Last gear of a hand-sized rover's wheel drive. When someone holds the wheel, it passes 0.46 N·m.

- Driven by a 12-tooth gear: module 0.5, 25 degree pressure angle, profile shift +0.3, 4.4 mm wide, 13.5 mm between axes. The reduction is 3.5.
- Drives a brass hub of hexagon bar, 9.525 mm across flats and 5.5 mm long, on a shaft 3.46 mm over its corners.
- The hub's M2.5 set screw is radial, 3.4 mm from the hub's inner end; a 1.3 mm hexagon key must reach it past the gear.
- The inner face rubs on the next gear, whose end is 7.2 mm across.
- The wheel can pull the gear outward by 0.1 mm, towards a fixed boss and bush flanges that start 0.1 mm beyond its teeth and reach in to 10.4 mm from its axis.
- Greased, indoors. 4,000 a year.

A reduction of 3.5 from 12 teeth means 42 teeth, with a shift of -0.3 to keep the 13.5 mm centres. Acetal makes strong, slippery teeth, and at 4,000 a year it is moulded.

The tooth load is 0.46 / 0.0105 = 44 N. A 3.8 mm face gives 44 / (3.8 x 0.5 x 0.4) = 58 MPa at the mating gear's roots, against a yield of 65. That is thin, but it occurs only when the wheel is held.

The hub sits in a hexagon socket 1.8 mm deep and 0.04 mm tight. Its flats see about 17 MPa at stall. Above the socket the gear opens to 16.6 mm, so the set screw stands free, and the key just passes over the rim.

A 1.4 mm web joins socket and rim, which keeps sections even. The teeth's outer ends are chamfered 0.8 mm to clear the fixed boss. The thrust face is 5.6 mm across, with three gate pads outside it so that gate scars don't rub.

The model, in build123d:

```python
"""Final gear. Its inner face is on z = 0, and z points outward; the hub's inner end sits on the socket's floor, at z = 1.4."""

import functools
import math
from build123d import *

UP = (Align.CENTER, Align.CENTER, Align.MIN)
MODULE, TOOTH_PLAY = 0.5, 0.04
SPUR_PRESSURE = 25
BIG_TEETH = 42
SMALL_SHIFT = 0.3
GEAR_BORE = 3.6
THRUST_D = 5.6
THRUST_H = 0.2
FINAL_FACE = 3.8  # the last mesh carries the wheel's torque
FINAL_CHAMFER = 0.8  # on the teeth's outer ends: they clear the fixed boss and the bush flanges when the wheel pulls outward
WEB_THICK, WEB_DIAMETERS = 1.4, (8.6, 16.6)
GATES, GATE_CIRCLE, GATE_PAD_D = 3, 10, 1.8  # pads that keep the gates' scars off the thrust face
SOCKET_D, SOCKET_FLOOR, SOCKET_TOP, SOCKET_GRIP = 13, 1.4, 3.2, 0.04  # the hexagon drives, and the parts at either end keep the hub in it
GEAR_HUB_AF = 9.525


def polar(radius, degrees):
    return radius * math.cos(math.radians(degrees)), radius * math.sin(math.radians(degrees))


def involute(angle):
    return math.tan(angle) - angle


def half_tooth(teeth, shift, pressure_angle, radius):
    """Half the angle that a tooth takes at this radius, in radians."""
    pressure, pitch_r = math.radians(pressure_angle), MODULE * teeth / 2
    thickness = MODULE * (math.pi / 2 + 2 * shift * math.tan(pressure)) - TOOTH_PLAY
    return thickness / (2 * pitch_r) + involute(pressure) - involute(math.acos(min(1, pitch_r * math.cos(pressure) / radius)))


@functools.cache
def gear_outline(teeth, shift, pressure_angle, addendum):
    """Involute teeth, the first on the x axis."""
    pitch_r = MODULE * teeth / 2
    root, tip = pitch_r + MODULE * (shift - 1.25), pitch_r + MODULE * (shift + addendum)
    start = max(root, pitch_r * math.cos(math.radians(pressure_angle)))
    flank = (start, 0.6 * start + 0.4 * tip, tip)

    def point(tooth, side, radius):
        return polar(radius, tooth * 360 / teeth + side * math.degrees(half_tooth(teeth, shift, pressure_angle, radius)))

    with BuildSketch() as outline:
        with BuildLine():
            for k in range(teeth):
                for side in (-1, 1):
                    ThreePointArc(*[point(k, side, r) for r in flank])
                    if root < start:
                        Line(point(k, side, root), point(k, side, start))
                Line(point(k, -1, tip), point(k, 1, tip))
                Line(point(k, 1, root), point(k + 1, -1, root))
        make_face()
    return outline.sketch


def big_teeth():
    return gear_outline(BIG_TEETH, -SMALL_SHIFT, SPUR_PRESSURE, 1)


def big_wheel(face, recess_from):
    """42 teeth on a thrust face, with a thinned web."""
    with BuildPart() as wheel:
        Cylinder(THRUST_D / 2, THRUST_H, align=UP)
        with PolarLocations(GATE_CIRCLE / 2, GATES):
            Cylinder(GATE_PAD_D / 2, THRUST_H, align=UP)
        extrude(big_teeth().translate((0, 0, THRUST_H)), face, dir=(0, 0, 1))
        with BuildSketch(Plane.XY.offset(THRUST_H + WEB_THICK)):
            Circle(WEB_DIAMETERS[1] / 2)
            Circle(recess_from / 2, mode=Mode.SUBTRACT)
        extrude(amount=face, mode=Mode.SUBTRACT)
    return wheel.part


def hexagon(across_flats):
    """A flat faces +x."""
    with BuildSketch() as section:
        RegularPolygon(across_flats / 2, 6, major_radius=False, rotation=30)
    return section.sketch


tip, end = MODULE * (BIG_TEETH / 2 + 1 - SMALL_SHIFT), THRUST_H + FINAL_FACE
with BuildPart() as gear:
    add(big_wheel(FINAL_FACE, SOCKET_D))
    with BuildSketch(Plane.XZ):
        Polygon((tip - FINAL_CHAMFER, end), (tip + FINAL_CHAMFER, end - 2 * FINAL_CHAMFER), (tip + FINAL_CHAMFER, end), align=None)
    revolve(axis=Axis.Z, mode=Mode.SUBTRACT)
    with Locations((0, 0, SOCKET_TOP)):
        Cylinder(SOCKET_D / 2 + 1, FINAL_FACE, align=UP, mode=Mode.SUBTRACT)  # clears the set screw
    extrude(hexagon(GEAR_HUB_AF - SOCKET_GRIP).translate((0, 0, SOCKET_FLOOR)), FINAL_FACE, mode=Mode.SUBTRACT)
    Hole(GEAR_BORE / 2)

result = gear.part
```
